The coolant header tank of our generating set is a horizontal steel drum, 226 mm inside with a 2 mm wall. It needs an end closure, the same for both ends: 80 a year.

Measure from the drum's end and its axis.

- **Outlet:** at one end a 22 mm hole in the drum's wall begins 34 mm in. The closure must not cover it.
- **Screw plug:** each end carries a socket for an M16 plug, 30 mm in diameter and 10 mm long, centred 65 mm from the axis. It sits below the axis at one end and above it at the other. The socket needs a flat seat, and must not stand out past the drum's end.
- **Load:** the pressure cap opens at 0.7 bar, which puts 2.8 kN on the closure. The coolant can reach about 100 °C.

The closure must hold 0.7 bar over a 226 mm circle and give a plug socket a flat, sheltered seat. I draw it from a round blank of 2 mm DC01, a soft sheet made for drawing, which welds to the drum.

It is a shallow cup with its open side outward. The rim fits the drum's bore and ends flush with it, so one weld round the edge joins both. The cup reaches about 27 mm in, 7 mm short of the outlet hole.

From there a cone leads back outward to a flat middle of about 81 mm radius. The cone stiffens the sheet: held at its edge, the flat sees 0.75 × 0.07 × 81² / 2² = 86 MPa. A flat right out to the rim would see 168 MPa.

The flat's outer face lies 16 mm inside the drum's end, so the 10 mm socket stays 6 mm inside. The socket reaches 80 mm from the axis and still sits on the flat. Its hole is 17 mm. Turned half round, the same piece closes the other end.

The model, in build123d:

```python
"""Header end."""

from math import acos, sin, tan
from build123d import *

X, Y, Z = Vector(1, 0, 0), Vector(0, 1, 0), Vector(0, 0, 1)
ADD = Mode.ADD
CUT = Mode.SUBTRACT


def facing(at, way):
    """A place whose z points along way."""
    return Plane(origin=at, z_dir=way).location


HEADER_D = 230
FLOOR = Location()


def rounded(points, radii, closed):
    """A wire through the points, with its corners rounded."""
    points, edges, marks = [Vector(*p) for p in points], [], []
    for k, (p, r) in enumerate(zip(points, radii)):
        if not r or not closed and k in (0, len(points) - 1):
            marks.append((p, None, p))
            continue
        a, b = (points[k - 1] - p).normalized(), (points[(k + 1) % len(points)] - p).normalized()
        half = acos(a.dot(b)) / 2
        marks.append((p + a * (r / tan(half)), p + (a + b).normalized() * (r / sin(half) - r), p + b * (r / tan(half))))
    for k, (start, middle, end) in enumerate(marks):
        if middle is not None:
            edges.append(Edge.make_three_point_arc(start, middle, end))
        following = marks[(k + 1) % len(marks)][0]
        if (closed or k < len(marks) - 1) and (following - end).length > 1e-6:
            edges.append(Edge.make_line(end, following))
    return Wire(edges)


def outline(points):
    return Face(rounded([p[:2] for p in points], [p[2] if len(p) > 2 else 0 for p in points], True))


def inset(points, by, closed=True):
    """The line that runs beside the given one, on its left."""
    spots, out = [Vector(*p[:2]) for p in points], []
    for k, p in enumerate(spots):
        a, b = (p - spots[k - 1]).normalized(), (spots[(k + 1) % len(spots)] - p).normalized()
        if not closed:
            a, b = (b if k == 0 else a), (a if k == len(spots) - 1 else b)
        q = p + Z.cross(a + b) * (by / (1 + a.dot(b)))
        r = points[k][2] if len(points[k]) > 2 else 0
        out.append((q.X, q.Y, r and max(r - by if a.cross(b).Z > 0 else r + by, 0)))
    return out


def folded(points, t, r):
    """Section of a sheet that lies on the left of the line through the points, bent to the inside radius r."""
    line = [points[0]]
    for a, p, b in zip(points, points[1:], points[2:]):
        left = (p[0] - a[0]) * (b[1] - p[1]) > (p[1] - a[1]) * (b[0] - p[0])
        line.append((*p, r + t if left else r))
    line.append(points[-1])
    return line + inset(line, t, closed=False)[::-1]


def pins(places, span, d, mode=ADD):
    """Cylinders along the z of each place."""
    with Locations(*[p * Pos(0, 0, (span[0] + span[1]) / 2) for p in places]):
        Cylinder(d / 2, span[1] - span[0], mode=mode)


def turned(axis, profile, at=(0, 0, 0), mode=ADD, place=FLOOR):
    """A profile of (along, radius), revolved about an axis through a point."""
    along, out = {"X": (X, -Z), "Y": (Y, -Z), "Z": (Z, Y)}[axis]
    revolve(place * (Plane(at, along, along.cross(out)) * outline(profile)), Axis(at, along).located(place), mode=mode)


HEADER_PLUG, SOCKET_HOLE = facing((0, 16, -65), -Y), 17


def header_dish(rim=0):
    r = HEADER_D / 2 - 2
    return folded([(18, 0), (18, 82), (30, r), (rim, r)], 2, 4)


with BuildPart() as p:
    turned("Y", header_dish())
    pins([HEADER_PLUG], (-5, 5), SOCKET_HOLE, CUT)

result = p.part
```
